Inside a servo, a potentiometer has to follow the output gear without play, although their axes may stand up to 0.15 mm apart. The potentiometer's shaft ends in a blade 3.0 mm wide and 1.6 thick, and the gear has a pocket 5.0 x 4.4 mm and 2.0 deep with 1.0 mm corners; the blade's width lies along the pocket's 5.0 mm, and a slot across the pocket, 1.6 mm wide and 5.4 long, is left free. Only the potentiometer's own friction loads the coupling, which turns 200 degrees in grease, and 100,000 are wanted each year.

A rigid coupling would push the potentiometer's shaft sideways, and a loose one would lose angle. An Oldham disc avoids both: it is tight in one direction on each partner and slides in the other.

The disc is 5.08 mm long in the 5.0 mm pocket, so it grips there, and 4.0 wide in 4.4, so it slides 0.2 mm each way. Its slot is 1.5 mm across for the 1.6 mm blade and 3.4 long for its 3.0 mm width, which gives the same slide at right angles. Once the two grips have deformed the disc, about 0.15 mm of that is left, which just covers the offset in any direction.

PA6 yields enough to take both interferences and slides well when greased. It is moulded, 2.0 mm thick to fill the pocket's depth, with a 0.2 mm chamfer round the edge that enters first. Its gate, at most 1.0 mm wide, stands in the middle of a long side and is trimmed to a stub of 0.3 mm or less, which lies in the slot across the pocket; anywhere else on the rim the stub would jam or take up the slide.

The part in FreeCAD (millimetres):

```python
"""Potentiometer key."""

import FreeCAD as App
import Part
from FreeCAD import Vector

LEAD_IN = 0.2
KEY_L, KEY_W, KEY_R, KEY_H = 5.0, 4.0, 1.0, 2.0
KEY_GRIP, BLADE_GRIP, KEY_SLIDE = 0.08, 0.1, 0.2  # interference in the pocket and on the blade, and room each way along those faces
POT_SHAFT_D = 3.0
POT_BLADE_T = 1.6


def edges_at(part, z):
    """The edges centred at that height."""
    return [e for e in part.Edges if abs(e.CenterOfMass.z - z) < 1e-3]


# an Oldham disc: it slides along the potentiometer's blade and across the gear's pocket, and turns without play
length = KEY_L + KEY_GRIP
key = Part.makeBox(length, KEY_W, KEY_H, Vector(-length / 2, -KEY_W / 2, 0))
key = key.makeFillet(KEY_R, edges_at(key, KEY_H / 2))
key = key.makeChamfer(LEAD_IN, edges_at(key, KEY_H))

slot_l = POT_SHAFT_D + 2 * KEY_SLIDE
slot_w = POT_BLADE_T - BLADE_GRIP
key = key.cut(Part.makeBox(slot_l, slot_w, KEY_H + 2, Vector(-slot_l / 2, -slot_w / 2, -1)))

result = key
Part.show(result)
```
